- Job: front shield of a 30 kg servo motor. It carries the motor on the machine and holds the front bearing and shaft seal.
- Datum: mounting face z = 0, z rearward, on the shaft's axis.
- Machine: 176 mm square seat, 114.3 h7 pilot 3 mm high, four M12 on a 200 mm circle at 45°.
- Seal: 65 mm outside, 7 wide, starting at z = -3.
- Bearing: 100 mm outside, front face at z = 7, in a steel cup of 106 mm. The cup's 128 mm collar starts at z = 15 and takes four M4 at radius 60.
- Frame: face at z = 20, bore 164 mm and 6.5 deep, four M8 threads at radius 92.5, at 30°, 120°, 210° and 300°.
- Coil ends begin at z = 24, 56 to 77 mm from the axis.
- Loads: 3,420 N across the bearing, 980 N of push, 122 N m.
- Coolant must stay out. 3,000 a year.

The flange has thick ears and bosses beside thin floors, and 3,000 a year pay for a permanent mould. So it is gravity die-cast in A356, then turned from both sides.

The M8 heads must not touch the machine. Their seats lie 10.5 mm deep, so a 1.6 mm washer and an 8 mm head end 0.9 mm below the face. That leaves 9.5 mm of metal under each head.

Between the bearing's boss and the rim the floor is 5 mm thick, stiffened by eight ribs. Arms without a screw are cored out to the same floor.

The bearing's outer ring rests on a shoulder at z = 7. The boss ends at 14.82, 0.18 short of the cup's collar, so the screws clamp the bearing and not the collar. The M4 holes stay blind and let no coolant in.

A 163.9 mm spigot centres the frame and carries an O-ring. The ears are 18 mm thick, with shallow machined seats for the M12 washers.

The part in build123d (millimetres):

```python
"""Front flange."""

from functools import cache
from math import cos, radians, sin, tan
from build123d import *

SQUARE, ARM_W, WAIST_D = 176, 113, 173
ARM_R = 2
NOTCH_R = 2
TIE_R = 92.5
TIE_HOLE = 9
TIE_ROOM = 8.8
TIE_ANGLES, BRACKET_ANGLES, FREE_ANGLES = (30, 120, 210, 300), (150, 330), (60, 240)
SPIGOT_D = 164
SPIGOT_BORE = 156
SPIGOT_H = 6
SLIP, BIG_SLIP = 0.05, 0.1  # play of pilots under and over 100 across
BIG_GROOVE = (160.8, 2.5, 1.2)  # O-ring groove: root diameter, width, land
DRAFT, CORE_DRAFT, LEAD, RIB_T, ROOT_R = 1.2, 2, 0.5, 4.5, 2
STOCK = 1
SPOT_FACE, SPOT_FACE_H = 16, 0.5  # under the M8 washers
ARM_WALL, ARM_POCKET_FROM = 4, 34
PITCH = {2.5: 0.45, 3: 0.5, 4: 0.7, 5: 0.8, 8: 1.25}
TAP_DRILL = {2.5: 2.05, 3: 2.5, 4: 3.3, 5: 4.2, 8: 6.8}
FLANGE_T, EAR_T, CORNER_D = 20, 18, 230
MOUNT_PCD, MOUNT_HOLE, MOUNT_SEAT, MOUNT_SEAT_H = 200, 13.5, 25, 0.3  # the seat takes an ISO 7089 washer
MOUNT_ANGLES = (45, 135, 225, 315)
HEAD_POCKET_H = 10.5
PILOT_D, PILOT_H = 114.29, 3
FLANGE_FLOOR, FLANGE_RIB_TOP, FRONT_BOSS_D = 5, 13, 118
SEAL_D, SEAL_W, SEAL_STOP_D, SEAL_STOP_T, FRONT_RELIEF_D = 65, 7, 60, 1.5, 90
RETAINER_X = 15
RETAINER_CUP_D = 106
RETAINER_R = 60
RETAINER_LUG = 12
RETAINER_THREAD = 9.5
RETAINER_ANGLES = (0, 90, 180, 270)
RETAINER_NIP = 0.18  # the retainer stands off its boss, so that its lip clamps the bearing
FRONT_BEARING_X = 7
FRONT_BOSS_X = RETAINER_X - RETAINER_NIP
BELOW = (Align.CENTER, Align.CENTER, Align.MAX)


def polar(radius, angle):
    return radius * cos(radians(angle)), radius * sin(radians(angle))


def around(radius, angles, z=0):
    """Places on a circle, each with its x pointing outward."""
    return [Pos(*polar(radius, a), z) * Rot(0, 0, a) for a in angles]


def lean(height, angle=CORE_DRAFT):
    return height * tan(radians(angle))


def outline(*corners, plane=Plane.XY):
    """A polygon; a third number rounds that corner."""
    with BuildSketch(plane) as shape:
        Polygon(*[c[:2] for c in corners], align=None)
        for x, y, radius in (c for c in corners if len(c) == 3):
            fillet(shape.vertices().sort_by_distance((x, y, 0))[0], radius)
    return shape.sketch


def section(*corners):
    """Half the section of a round piece, as (radius, z)."""
    return outline(*corners, plane=Plane.XZ)


def drafted(sketch, z0, z1, angle=DRAFT):
    """The sketch drawn from z0 to z1, narrowing as it goes."""
    prisms = [Solid.extrude(f, (0, 0, abs(z1 - z0))) for f in sketch.faces()]
    solids = [p.draft(p.faces().filter_by(Plane.XY, reverse=True), Plane.XY, angle) for p in prisms]
    return [(s if z1 > z0 else s.mirror(Plane.XY)).moved(Pos(0, 0, z0)) for s in solids]


def cored(sketch, z0, z1, radius=ROOT_R, angle=CORE_DRAFT):
    """Drafted pockets from z0 down to a rounded floor at z1."""
    return [s.fillet(radius, s.faces().sort_by(Axis.Z, reverse=z1 > z0)[0].edges()) for s in drafted(sketch, z0, z1, angle)]


def cone(diameter, z0, z1, angle=CORE_DRAFT):
    """A boss or core pin that has this diameter at z0 and narrows toward z1."""
    with BuildPart() as pin:
        revolve(section((0, z0), (diameter / 2, z0), (diameter / 2 - lean(abs(z1 - z0), angle), z1), (0, z1)), Axis.Z)
    return pin.part


def drill_depth(size, depth):
    return depth + 1.6 * PITCH[size]


def tapped(size, depth):
    """A blind tapped hole down from z = 0, with its drilled end."""
    core, end = TAP_DRILL[size] / 2, drill_depth(size, depth)
    with BuildPart() as hole:
        revolve(section((0, 1), (size / 2, 1), (size / 2, -depth), (core, -depth), (core, -end), (0, -end - core * tan(radians(20)))), Axis.Z)
    return hole.part


def spigot(diameter, z, height, groove):
    """From a joint face at z out along a spigot with its O-ring groove; a negative height points forward."""
    r, way, (root, width, land) = (diameter - (BIG_SLIP if diameter > 100 else SLIP)) / 2, 1 if height > 0 else -1, groove
    return [(r, z), (r, z + way * land), (root / 2, z + way * land), (root / 2, z + way * (land + width)),
            (r, z + way * (land + width)), (r, z + height - way * LEAD), (r - LEAD, z + height)]


def recess(diameter, z, depth):
    """From a joint face at z down a bore with a lead-in; a negative depth goes forward."""
    way = 1 if depth > 0 else -1
    return [(diameter / 2 + LEAD, z), (diameter / 2, z + way * LEAD), (diameter / 2, z + depth)]


@cache
def housing_outline(notch_radius):
    """The cross of the housing; its hollow corners let a key reach the mounting screws."""
    with BuildSketch() as shape:
        RectangleRounded(SQUARE, ARM_W, ARM_R)
        RectangleRounded(ARM_W, SQUARE, ARM_R)
        Circle(WAIST_D / 2)
        fillet([v for v in shape.vertices() if abs(Vector(v).length - WAIST_D / 2) < 0.01], notch_radius)
    return shape.sketch


def in_arm(sketch, angle):
    """A sketch drawn for the arm at 30 degrees, moved to the arm at this angle."""
    if angle % 90 == 30:
        return sketch.rotate(Axis.Z, angle - 30)
    return sketch.mirror(Plane.XZ).rotate(Axis.Z, angle + 30)


def head_room(angle, corner, room=TIE_ROOM):
    """Room for a housing screw's head, open to the side, or to the whole corner of its arm."""
    x, y = polar(TIE_R, 30)
    far = SQUARE / 2 + 10
    top = [(far, ARM_W / 2 + 5), (x - room, ARM_W / 2 + 5)] if corner else [(far, y + room), (x - room, y + room, TIE_ROOM - 1)]
    return in_arm(outline((x - room, y - room, TIE_ROOM - 1), (far, y - room), *top), angle)


def arm_pocket(angle):
    """Cores out an arm that carries no screw."""
    with BuildSketch() as shape:
        with Locations((SQUARE / 2 - ARM_WALL, ARM_W / 2 - ARM_WALL)):
            Rectangle(30, ARM_W / 2 - ARM_WALL - ARM_POCKET_FROM, align=Align.MAX)
        Circle(SPIGOT_D / 2 + ARM_WALL - 1, mode=Mode.SUBTRACT)
        fillet(shape.vertices(), 3)
    return in_arm(shape.sketch, angle)


def bays(inner, outer, ribs, lugs=()):
    """The openings between a shield's ribs."""
    with BuildSketch() as shape:
        Circle(outer)
        Circle(inner, mode=Mode.SUBTRACT)
        with PolarLocations(0, ribs):
            Rectangle(2 * outer, RIB_T, align=(Align.MIN, Align.CENTER), mode=Mode.SUBTRACT)
        for lug in lugs:
            with Locations(lug):
                Circle(RETAINER_LUG / 2, mode=Mode.SUBTRACT)
        fillet(shape.vertices(), ROOT_R + 1)
    return shape.sketch


def corners(spacing):
    return [(x * spacing / 2, y * spacing / 2) for x in (-1, 1) for y in (-1, 1)]


@cache
def flange_blank():
    with BuildSketch() as shape:
        Rectangle(SQUARE, SQUARE)
        Circle(CORNER_D / 2, mode=Mode.INTERSECT)
    return drafted(shape.sketch, FLANGE_T + STOCK, -STOCK)[0]


@cache
def cast_front_flange():
    rear, front, boss_top, rim_top = FLANGE_T + STOCK, -PILOT_H - STOCK, FRONT_BOSS_X + STOCK, FLANGE_T + SPIGOT_H + STOCK
    seat, seal, stop = RETAINER_CUP_D / 2 - STOCK, SEAL_D / 2 - STOCK, SEAL_W - PILOT_H - STOCK
    inner, outer = FRONT_BOSS_D / 2 + lean(boss_top - FLANGE_RIB_TOP), SPIGOT_BORE / 2 - lean(rim_top - FLANGE_RIB_TOP)
    with BuildPart() as flange:
        add(flange_blank())
        with BuildSketch(Plane.XY.offset(EAR_T)):  # the ears lie lower than the frame's seat
            with Locations(*corners(SQUARE + ARM_W / 2)):
                Rectangle(SQUARE - ARM_W / 2, SQUARE - ARM_W / 2)
            add(housing_outline(NOTCH_R), mode=Mode.SUBTRACT)
        extrude(amount=FLANGE_T, mode=Mode.SUBTRACT)
        add(cone(PILOT_D + 2.4 * STOCK, 0, front))
        add(cone(SPIGOT_D + 2.5 * STOCK, FLANGE_T, rim_top))
        revolve(section((SPIGOT_BORE / 2, rim_top), (0, rim_top), (0, boss_top), (FRONT_BOSS_D / 2, boss_top),  # room for the coils
                        (inner, FLANGE_RIB_TOP), (outer, FLANGE_RIB_TOP)), Axis.Z, mode=Mode.SUBTRACT)
        add(cored(bays(inner, outer, 8, around(RETAINER_R, RETAINER_ANGLES)), FLANGE_RIB_TOP, FLANGE_FLOOR), mode=Mode.SUBTRACT)
        with Locations(*around(RETAINER_R, RETAINER_ANGLES)):
            add(cone(RETAINER_LUG, FLANGE_RIB_TOP, boss_top))
        revolve(section((0, front), (seal, front), (seal - lean(SEAL_W), stop, 1.5), (SEAL_STOP_D / 2 - STOCK, stop),
                        (SEAL_STOP_D / 2 - STOCK, FRONT_BEARING_X + STOCK), (seat - lean(FRONT_BOSS_X - FRONT_BEARING_X), FRONT_BEARING_X + STOCK, 1.5),
                        (seat, boss_top), (0, boss_top)), Axis.Z, mode=Mode.SUBTRACT)
        for angle in TIE_ANGLES:
            add(drafted(head_room(angle, False), -STOCK, HEAD_POCKET_H - SPOT_FACE_H, CORE_DRAFT), mode=Mode.SUBTRACT)
        for angle in BRACKET_ANGLES + FREE_ANGLES:
            add(cored(arm_pocket(angle), rear, FLANGE_FLOOR, 1.5), mode=Mode.SUBTRACT)
        with Locations(*around(TIE_R, TIE_ANGLES)):
            add(cone(TIE_HOLE + 2 * lean(rear - HEAD_POCKET_H), rear, HEAD_POCKET_H - SPOT_FACE_H), mode=Mode.SUBTRACT)
        with Locations(*around(MOUNT_PCD / 2, MOUNT_ANGLES)):
            add(cone(MOUNT_HOLE - 2 * STOCK, EAR_T, -STOCK), mode=Mode.SUBTRACT)
    return flange.part


far, stop, top = CORNER_D, SEAL_W - PILOT_H, FLANGE_T + SPIGOT_H
with BuildPart() as flange:
    add(cast_front_flange())
    revolve(section((far, 0), (PILOT_D / 2, 0), (PILOT_D / 2, LEAD - PILOT_H), (PILOT_D / 2 - LEAD, -PILOT_H),  # face, pilot and seats
                    *recess(SEAL_D, -PILOT_H, SEAL_W), (SEAL_STOP_D / 2, stop), (SEAL_STOP_D / 2, stop + SEAL_STOP_T),
                    (FRONT_RELIEF_D / 2, stop + SEAL_STOP_T), (FRONT_RELIEF_D / 2, FRONT_BEARING_X),
                    *recess(RETAINER_CUP_D, FRONT_BOSS_X, FRONT_BEARING_X - FRONT_BOSS_X)[::-1], (SPIGOT_BORE / 2 - 5, FRONT_BOSS_X),
                    (SPIGOT_BORE / 2 - 5, top), *spigot(SPIGOT_D, FLANGE_T, SPIGOT_H, BIG_GROOVE)[::-1], (far, FLANGE_T),
                    (far, 2 * FLANGE_T), (0, 2 * FLANGE_T), (0, -FLANGE_T), (far, -FLANGE_T)), Axis.Z, mode=Mode.SUBTRACT)
    with Locations(*around(MOUNT_PCD / 2, MOUNT_ANGLES, EAR_T)):
        CounterBoreHole(MOUNT_HOLE / 2, MOUNT_SEAT / 2, MOUNT_SEAT_H)
    with Locations(*around(RETAINER_R, RETAINER_ANGLES, FRONT_BOSS_X)):
        add(tapped(4, RETAINER_THREAD), mode=Mode.SUBTRACT)
    with Locations(*around(TIE_R, TIE_ANGLES, HEAD_POCKET_H)):
        Cylinder(SPOT_FACE / 2, HEAD_POCKET_H, align=BELOW, mode=Mode.SUBTRACT)

result = flange.part
```
